Brace bits sit in a tapered square socket on a hand drill. This screw holds them there and is worked by thumb and finger alone. Distances are from the socket's axis.

- Socket: 22 mm outside diameter, with an M6 × 1 hole square through one wall. The inner flat is 4.8 mm from the axis.
- Bit: steel. The tang's big end is 9.5 mm square, and its shoulder lies 1 mm behind the screw's axis. The round shank in front is 5 to 7 mm thick.
- On a full-size tang the screw must push the shoulder inward, so that the bit seats and cannot pull out. On a small tang, which sits deeper, it must reach the shank.
- At least four threads must hold when it is tight on a full-size tang.
- 1,000 a year; used in the damp, with oily hands.

A cone does what a flat end cannot: pressed against the shoulder's edge, it drives the tang inward. I give it 90° with a 0.6 mm flat at the tip. It meets the edge where its radius is 1 mm, 0.7 mm behind the tip. The tip then stands 4.05 mm from the axis, clear of a 7 mm shank.

Full thread starts 2.7 mm behind the tip and ends at 8 mm, so a little over four threads hold. Behind it a 4.6 mm neck gives the threading tool room to run out. On a small tang the screw goes further in and bears on the shank.

It is C45, because the point presses on steel; it is hardened and tempered, then browned. The head is turned as an oval, 19 mm wide and 14 mm high, and both cheeks are milled to leave a 2.6 mm blade for the fingers.

The part in CadQuery (millimetres):

```python
"""Thumbscrew. z = 0 is its tip, not the socket's axis, and the head is toward +Z."""

import math

import cadquery as cq

SCREW_D = 6
SCREW_L, SCREW_NECK_D, SCREW_POINT_D = 8, 4.6, 0.6
WING_W = 19
WING_H = 14
WING_T = 2.6
WING_Z = 16.5
WING_FOOT = 9
WING_RUNOUT = 2


def make_thumbscrew_blank():
    """The thumbscrew as turned, its head still round."""
    r, neck, point = SCREW_D / 2, SCREW_NECK_D / 2, SCREW_POINT_D / 2
    neck_angle = -math.acos(neck / (WING_W / 2))
    neck_top = WING_Z + WING_H / 2 * math.sin(neck_angle)
    return (
        cq.Workplane("XZ")
        .moveTo(0, 0)
        .lineTo(point, 0)
        .lineTo(r, r - point)
        .lineTo(r, SCREW_L)
        .lineTo(neck, SCREW_L)
        .lineTo(neck, neck_top)
        .ellipseArc(WING_W / 2, WING_H / 2, math.degrees(neck_angle), 0)
        .ellipseArc(WING_W / 2, WING_H / 2, 0, 90)
        .close()
        .revolve(360, (0, 0, 0), (0, 1, 0))
    )


wing_sides = (
    cq.Sketch()
    .push([(side * (WING_T + WING_W) / 2, WING_FOOT + WING_H) for side in (1, -1)])
    .rect(WING_W, 2 * WING_H)
    .reset()
    .vertices()
    .fillet(WING_RUNOUT)
)

screw = make_thumbscrew_blank().cut(
    cq.Workplane("YZ").placeSketch(wing_sides).extrude(WING_W, both=True)
)

result = screw
```
